Three equal boards, glued edge to edge, form the top of a wooden cabinet. Please design that board; we need 360 a year.

Take the underside of the top and the back of the front rail as datum, in mm. The first board is glued to that rail. From there to the cabinet's back there are 490, and the last board may not stand out behind. The side rails are 840 apart and rise 26 above the datum, flush with the finished top. Each has a groove 10 high and 10 deep, level with the underside. The whole top slides into these grooves from behind.

The wood must be dark without stain. It grows 1.1% across the grain from winter to summer and hardly along it. Our planer takes 200 at most.

Swelling decides the width. Three boards of 161 mm make 483 and grow 5.3 mm, which fits the 7 mm left at the back. Two boards would each be about 241 wide, too much for the planer.

The board is walnut, 26 mm thick to finish flush with the side rails. Its grain runs from side to side, so the length hardly changes and 0.5 mm of room at each end is enough: 839 mm over the body and 859 over the tongues.

A tongue 10 mm long is routed at each end, flush with the underside. It is 9.5 mm thick for a 10 mm groove, because it has to slide, first at assembly and then every season. It holds the ends down without glue. The long edges are left square for gluing.

CAD program (CadQuery, mm):

```python
"""Top board."""

import cadquery as cq

WIDTH = 900
RAIL_T = 30
BOARD = 26  # thickness of the top
GROOVE = 10
PANEL_T = GROOVE - 0.5
END_ROOM = 0.5
TOP_BOARD = 161
TOP_TONGUE = 10
TOP_W = WIDTH - 2 * (RAIL_T + END_ROOM)
TOP_L = TOP_W + 2 * TOP_TONGUE
FROM_EDGE = (True, False, False)

board = cq.Workplane("XY").box(TOP_W, TOP_BOARD, BOARD, centered=FROM_EDGE)
tongues = cq.Workplane("XY").box(TOP_L, TOP_BOARD, PANEL_T, centered=FROM_EDGE)

result = board.union(tongues)
```
